- Closes the top of a scanner's viewing slot in the nose of a small vehicle, and carries two lamp boards.
- Datum: the vehicle's turning axis, nose toward −x; z from the floor.
- The slot's upper edge is z 150. Its back wall, ABS, fills x −360 to −355.
- The nose panel, also ABS, curves round the axis. Its inner radius is 482.3 mm at z 150 and shrinks by 0.22 mm over the next 5 mm of height.
- Four M6 button-head screws, each on an 18 mm washer, are driven from above through the slot's floor, at (−422, ±206) and (−376, ±212).
- Each flat lamp board has two 2.2 mm tapping screws, 70 apart and square to the radius, about (−384, ±254).
- Load: the boards' few grams. 200 a year.

All the pieces round it are ABS, so black ABS sheet can be solvent-cemented to wall and nose panel without screws. The piece is flat, and a router cuts it whole. A laser would melt the edges that are cemented, and frees hydrogen cyanide from ABS.

I take 5 mm sheet. That gives the back wall and the panel a broad edge to cement to, and the lamp screws enough depth. Their 1.7 mm pilots are drilled through.

The curved edge has a radius of 481.96 mm. It is set by the panel's size at the sheet's upper face, where the panel is narrowest, less 0.1 mm. At the lower face the gap is 0.3 mm, so this joint takes solvent cement thickened with ABS, which fills it; thin solvent would not. The straight edge lies at x −355, flush with the rear of the back wall.

Four 13 mm holes stand over the M6 screws. They pass the 10.5 mm heads and the driver, so the finished nose can be screwed down from above. The 18 mm washers don't pass, and are first laid in place through the slot's open front.

CAD program (CadQuery, mm):

```python
"""Slot roof. Its underside lies on z = 0, which is 150 above the floor; x and y are the vehicle's."""

import math
import cadquery as cq

NOSE_R = 489  # the vehicle's outline at the height SEAM
SEAM = 58
FASCIA_WALL = 2.7
END_DRAFT = 2.5
SLOT_Z1, SLOT_BACK = 150, -360
NOSE_PILLARS = [(x, s * y) for x, y in ((-422, 206), (-376, 212)) for s in (-1, 1)]  # the M6 screws in the slot's floor
SLOT_T, SLOT_INSET = 5, 0.1
LAMP_BOARD_HOLES = 70
LAMP_BOARD_R = 460
LAMP_BOARD_ANGLE = 33.5
LAMP_PILOT = 1.7
SIDES = (-1, 1)  # left, right


def polar(r, degrees):
    return r * math.cos(math.radians(degrees)), r * math.sin(math.radians(degrees))


def lamp_screw_spots():
    spots = []
    for angle in [180 - s * LAMP_BOARD_ANGLE for s in SIDES]:
        x, y = polar(LAMP_BOARD_R, angle)
        dx, dy = polar(LAMP_BOARD_HOLES / 2, angle + 90)
        spots += [(x + s * dx, y + s * dy) for s in SIDES]
    return spots


nose_r = NOSE_R - (SLOT_Z1 + SLOT_T - SEAM) * math.tan(math.radians(END_DRAFT)) - FASCIA_WALL - SLOT_INSET
back = SLOT_BACK + SLOT_T
half_w = math.sqrt(nose_r**2 - back**2)

roof = (
    cq.Workplane("XY")
    .moveTo(back, half_w)
    .threePointArc((-nose_r, 0), (back, -half_w))
    .close()
    .extrude(SLOT_T)
    .faces(">Z")
    .workplane(origin=(0, 0, 0))
    .pushPoints(NOSE_PILLARS)
    .hole(2 * 6.5)  # the roof's holes pass screw and driver
    .pushPoints(lamp_screw_spots())
    .hole(LAMP_PILOT)
)

result = roof
```
